At the top of each tine of a log grapple, this part holds the hinge on which the clamp swings through 94°. It sits in a welded box of two 6 mm plates, 60 mm apart inside, each with a 50.3 mm hole; two strips close the box above and below, their hidden faces 30 mm from the hinge axis, and should end against this part. Inside it run two bronze bushes, 34 mm outside and 40 mm long, on a 30 mm pin. The clamp's arm plates stand 90 mm apart, one at each end. It carries 30 kN across its axis, in mud and rain, and must take grease from a hand gun at the front. The yearly need is 400.

The hinge load has to reach both box plates without crushing them, so this is a thick turned sleeve of weldable S355. The middle is 70 mm across and 60 mm long. It spaces the plates, and its 35 mm radius reaches past the strips' hidden faces, so they can be welded to it. Necks of 50 mm pass through the plates and stand out 8 mm, leaving room for a weld all round.

The overall length of 88 mm gives 1 mm of play at each arm plate. The bore is finished to 34 mm after the box is welded, because welding would pull a finished bore out of round. The bushes see 30,000 / (30 × 80) = 12.5 MPa.

With each bush set 1 mm inside its end, 6 mm stays free between them as a grease chamber. An M8 x 1 nipple hole leads into it from the front.

CAD program (OpenSCAD, mm):

```openscad
/* Pivot sleeve. */

$fn = 96;

BOX_W = 72;
PLATE_T = 6;
STRIP_W = BOX_W - 2 * PLATE_T;
SLEEVE_D = 70;
SLEEVE_NECK_D = 50;
SLEEVE_L = 88;
MAIN_BUSH_D = 34;
NIPPLE_D = 8;
NIPPLE_PITCH = 1;
NIPPLE_TAP_L = 8;
NIPPLE_DRILL = NIPPLE_D - NIPPLE_PITCH;
CHAMFER = 1;
eps = 0.01;

module sleeve_body() {
    bore_r = MAIN_BUSH_D / 2;
    neck_r = SLEEVE_NECK_D / 2;
    end = SLEEVE_L / 2;

    rotate_extrude()
        union() {
            translate([bore_r, -STRIP_W / 2])
                square([SLEEVE_D / 2 - bore_r, STRIP_W]);
            polygon([
                [bore_r, -end + CHAMFER],
                [bore_r + CHAMFER, -end],
                [neck_r - CHAMFER, -end],
                [neck_r, -end + CHAMFER],
                [neck_r, end - CHAMFER],
                [neck_r - CHAMFER, end],
                [bore_r + CHAMFER, end],
                [bore_r, end - CHAMFER]
            ]);
        }
}

// Tapped from the outside, drilled on into the bore
module nipple_hole() {
    translate([SLEEVE_D / 2, 0, 0])
        rotate([0, -90, 0]) {
            translate([0, 0, -eps])
                cylinder(d = NIPPLE_D, h = NIPPLE_TAP_L + eps);
            cylinder(d = NIPPLE_DRILL, h = SLEEVE_D / 2);
        }
}

difference() {
    sleeve_body();
    nipple_hole();
}
```
